In a toy gripper, two child's fingers (30 mm wide together) pull this part 11 mm down, with up to 50 N, and it pulls two links that shut the jaws. Measured down from its top stop, on the centre line: it runs in an opening 50 mm wide with 4 mm corners, in a channel 2.5 mm thick whose guides reach in to 20.65 mm from the centre between 12.7 and 43.7 mm; the link pins, 7.7 mm over their corners, are 17.5 mm apart at 6.2 mm; the links' ends hang behind it down to 12.4 mm; the opening ends at 60.5 mm; and the palm lies at 71.7 mm, from which the fingers should reach no more than 40 mm. Each pin's heads stand 4.3 mm apart over this part and a 2 mm link. Yearly need: 20,000.

Fingers and links must not meet, so the finger window starts at 12.4 mm, just where the links end. It is 34.3 × 24.5 mm, and its lower edge lies 34.8 mm from the palm.

The part is laser-cut from 2 mm plywood, which leaves 0.5 mm of play in the channel. It is 48.5 mm wide, with 0.75 mm each side. Its height of 43.5 mm exceeds the guides' 31 mm plus the 11 mm stroke, so the guides stay covered all the way but for 0.2 mm at the top stop. That height also keeps an off-centre pull from jamming it.

The bar under the fingers is 6.6 mm deep and sees 50 × 34.3 / 8 / 14.5 = 15 MPa. The face grain runs along it. The same grain passes over the two 8 mm pin holes, where only 2.2 mm of wood remains below the top edge to pull each pin down.

The part in CadQuery (millimetres):

```python
"""Slider, drawn with y up from the middle of its lower edge; its top edge, at y = 43.5, is the brief's zero at the top stop.

slider_pin_z, opening_top and slider_bottom are heights above the palm, with the slider at its top stop.
"""

import cadquery as cq

sheet = 2  # as gauged: sheets are graded into lots within 0.03, and the guides' channel and the room between the pins' heads follow the lot's thickness
pin_hole = 8
slider_pin_pitch, slider_pin_z = 17.5, 65.5
opening_height = 60.5
opening_radius = 4
palm_bar = 11.2
slider_width, slider_height = 48.5, 43.5
window_width, window_height, window_radius = 34.3, 24.5, 1.2
pull_bar = 6.6
opening_top = palm_bar + opening_height
slider_bottom = opening_top - slider_height

window = (
    cq.Workplane("XY", origin=(0, pull_bar, 0))
    .box(window_width, window_height, sheet, centered=(True, False, False))
    .edges("|Z")
    .fillet(window_radius)
)

slider = (
    cq.Workplane("XY")
    .box(slider_width, slider_height, sheet, centered=(True, False, False))
    .edges("|Z")
    .fillet(opening_radius)
    .cut(window)
    .faces(">Z")
    .workplane(origin=(0, slider_pin_z - slider_bottom, sheet))
    .rarray(slider_pin_pitch, 1, 2, 1)
    .hole(pin_hole)
)

result = slider
```
